A padded waist belt carries the struts of an arm-support suit. This part is the belt's inner face, between the foam and the wearer's clothes.

- It covers the foam's inner face. From the middle of the back, each half of that face runs 29° at 177 mm radius, 56 mm flat, 58° at 28 mm radius, then 30 mm flat.
- The foam is 62 mm high, with 26 mm corner radii.
- An edge tape closes round the pad. It takes up to 12 mm, and the other layers use 8 mm.
- It is worn all day in warm weather, rain and dust, under steady pressure from the struts.
- It must follow the curve without folds.
- 300 a year.

The foam fixes the outline, so what I choose is the cloth and its thickness. Spacer mesh keeps an air layer under pressure and dries fast, where plain cloth would lie wet against the foam. At 3 mm it brings the edge to 11 mm, within what the tape can close.

It lies on the inside of the curve, so its blank must be shorter than the foam's: about 403 mm along its middle, against 417 mm. Cut to the foam's length, it would pucker at the two tight hip bends. Height and corners match the foam at 62 mm and 26 mm, so that the tape catches both at the same edge.

A steel-rule die cuts the flat blank in one stroke. The mesh is soft enough to take its curve when it is sewn in, so it needs no forming.

The part in FreeCAD (millimetres):

```python
"""Belt lining. The origin is at one end, not in the middle of the back: at half height and half thickness, with x along the belt, y along its height and z toward the wearer."""

import FreeCAD as App
import Part
from FreeCAD import Vector

COVER_T = 0.5
STIFFENER_T = 1.5
BELT_FOAM_T = 6
MESH_T = 3
BELT_H, BELT_CORNER = 62, 26
BACK_ARC, BACK_R, FOOT_FLAT, HIP_ARC, HIP_R, WING = 29, 185, 56, 58, 36, 30


def bent(bend, t, part=1.0):
    """How a bend, or a part of it, carries the middle of a sheet along."""
    angle, radius = bend
    middle = radius + t / 2
    return App.Placement(Vector(0, 0, 0), App.Rotation(Vector(0, 1, 0), -angle * part), Vector(0, 0, middle))


def layer(path, depth, t):
    """The path of a sheet that lies depth inside another path."""
    return [(s[0], s[1] - depth - t) if isinstance(s, tuple) else s for s in path]


def band(path, t, half, corner):
    """A sheet curved along a path; half is half its width."""
    low, high = Vector(0, -half, -t / 2), Vector(0, -half, t / 2)
    at = App.Placement()
    start = Part.LineSegment(high, low).toShape()
    lows, highs = [], []
    for step in path:
        if isinstance(step, tuple):
            mid = at * bent(step, t, 0.5)
            end = at * bent(step, t)
            for p, side in ((low, lows), (high, highs)):
                side.append(Part.Arc(at.multVec(p), mid.multVec(p), end.multVec(p)).toShape())
        else:
            end = at * App.Placement(Vector(step, 0, 0), App.Rotation())
            for p, side in ((low, lows), (high, highs)):
                side.append(Part.LineSegment(at.multVec(p), end.multVec(p)).toShape())
        at = end
    finish = Part.LineSegment(at.multVec(low), at.multVec(high)).toShape()
    profile = Part.Face(Part.Wire([start, *lows, finish, *highs[::-1]]))
    sheet = profile.extrude(Vector(0, 2 * half, 0))
    # only the four corners at the ends have edges as long as the sheet is thick
    corners = [e for e in sheet.Edges if abs(e.Length - t) < 1e-4]
    return sheet.makeFillet(corner, corners)


BELT_HALF = [(BACK_ARC, BACK_R), FOOT_FLAT, (HIP_ARC, HIP_R), WING]


def both_ways(half):
    """A whole path from the half that starts in the middle of the back."""
    return [*half[:0:-1], (2 * half[0][0], *half[0][1:]), *half[1:]]


lining_path = layer(both_ways(BELT_HALF), COVER_T + STIFFENER_T + BELT_FOAM_T, MESH_T)

result = band(lining_path, MESH_T, BELT_H / 2, BELT_CORNER)
Part.show(result)
```
